- Rear half of the housing round a trainer's touch panel.
- Datum: the panel's centre, on the plane where the two housing halves meet.
- Panel: 190 mm wide, 130 mm high; its rear face lies 12 mm behind the datum plane. It has four M4 threads on 75 mm (vertical) × 35 mm (horizontal).
- Behind the housing stands a flat steel plate with the same four holes; screws pass through plate and housing into the panel.
- A 4 mm cable comes through a 16 mm hole in the plate, 52 mm below the centre, and goes straight into the panel's rear face there.
- The front half meets this one with a 0.5 mm gap all round.
- Loads: finger pressure, and a hand that leans on the edge. Wiped with disinfectant.
- 200 a year.

The housing is a shallow tray, so I vacuum-form it from 3 mm ABS and drill it. The tray is 15 mm deep outside, which leaves 12 mm inside: the panel's back rests on the floor of the tray. The four M4 screws then squeeze the sheet between panel and steel plate, and the thin shell carries no bending there.

Outside it measures 220 × 174 mm. That leaves a margin of at least 11 mm round the panel, so a leaning hand meets the shell's edge and not the panel's. Walls have 3° of draft, vertical corners 16 mm and the rear edge 7 mm radius; these let the sheet stretch evenly and wipe clean.

The rim stops 0.25 mm short of the meeting plane, this half's share of the gap. A 16 mm hole, 52 mm below centre, lines up with the plate's cable way.

The model, in build123d:

```python
"""Console back. From the panel's centre on the meeting plane, x runs down, y across and z to the rear."""

from math import atan2, cos, radians, sin, tan
from build123d import *

CLEAR = {3: 3.4, 4: 4.5, 5: 5.5, 6: 6.6, 8: 9, 10: 11, 12: 13}
WALL = 3
SEAM = 0.5
CONSOLE_W, CONSOLE_H, CONSOLE_HALF, CONSOLE_PORT = 220, 174, 15, (52, 0)
VESA = [(x, y) for x in (-37.5, 37.5) for y in (-17.5, 17.5)]  # VESA MIS-C mounting


def oblong(x0, x1, y0, y1, r=0):
    return [(x0, y0, r), (x1, y0, r), (x1, y1, r), (x0, y1, r)]


def outline(corners, insets=None, wall=0):
    """A face with rounded corners. insets move the side after each corner in; wall is the part of them that all sides share."""
    count = len(corners)
    insets = insets or [0] * count
    points = [Vector(*c[:2]) for c in corners]
    hand = 1 if sum(points[k - 1].cross(points[k]).Z for k in range(count)) > 0 else -1
    ways = [(points[(k + 1) % count] - points[k]).normalized() for k in range(count)]
    bends = []
    for k, corner in enumerate(corners):
        a, b = ways[k - 1], ways[k]
        turn = atan2(a.cross(b).Z, a.dot(b))
        tip = points[k] + (b * insets[k - 1] - a * insets[k]) * (hand / sin(turn))
        r = corner[2] - min(insets[k - 1], insets[k], key=lambda inset: abs(inset - wall)) * (1 if turn * hand > 0 else -1) if any(corner[2:]) else 0
        reach = r * tan(abs(turn) / 2)
        bends.append((tip - a * reach, tip + (b - a).normalized() * (r / cos(turn / 2) - r), tip + b * reach))
    edges = []
    for before, bend in zip(bends[-1:] + bends, bends):
        if (bend[0] - before[2]).length > 1e-6:
            edges.append(Edge.make_line(before[2], bend[0]))
        if (bend[2] - bend[0]).length > 1e-6:
            edges.append(Edge.make_three_point_arc(*bend))
    face = Face(Wire(edges))
    return face if face.normal_at().Z > 0 else -face


def bores(places, d, depth):
    """Round holes that go down the z of each place."""
    with Locations(*places):
        Cylinder(d / 2, depth, align=HANGING, mode=Mode.SUBTRACT)


def mound(corners, draft, top, edge, wall=0, below=15, rounded=None):
    """A drafted body on an outline at z = 0, up to a height or a plane, with its top edge rounded. With wall: the room inside it."""
    drafts = draft if isinstance(draft, list) else [draft] * len(corners)
    top = (top if isinstance(top, Plane) else Plane.XY.offset(top)).offset(-wall)
    high = max(top.z_dir.dot(top.origin - Vector(*c[:2])) / top.z_dir.Z for c in corners) + 1
    with BuildPart() as body:
        loft([outline(corners, [z * tan(radians(a)) + wall / cos(radians(a)) for a in drafts], wall).moved(Pos(0, 0, z)) for z in (-below, high)], ruled=True)
        split(bisect_by=top, keep=Keep.BOTTOM)
        rim = [e for e in body.edges() if all(abs(top.to_local_coords(e @ t).Z) < 1e-3 for t in (0, 0.5, 1))]
        fillet(list(filter(rounded, rim)), edge - wall)
    return body.part


HANGING = (Align.CENTER, Align.CENTER, Align.MAX)


def console_body(wall):
    return mound(oblong(-CONSOLE_H / 2, CONSOLE_H / 2, -CONSOLE_W / 2, CONSOLE_W / 2, 16), 3, CONSOLE_HALF, 7, wall)


with BuildPart() as back:
    add(console_body(0))
    add(console_body(WALL), mode=Mode.SUBTRACT)
    split(bisect_by=Plane.XY.offset(SEAM / 2))
    bores([Pos(*p, CONSOLE_HALF) for p in VESA], CLEAR[4], WALL)
    bores([Pos(*CONSOLE_PORT, CONSOLE_HALF)], 16, WALL)  # cable way

result = back.part
```
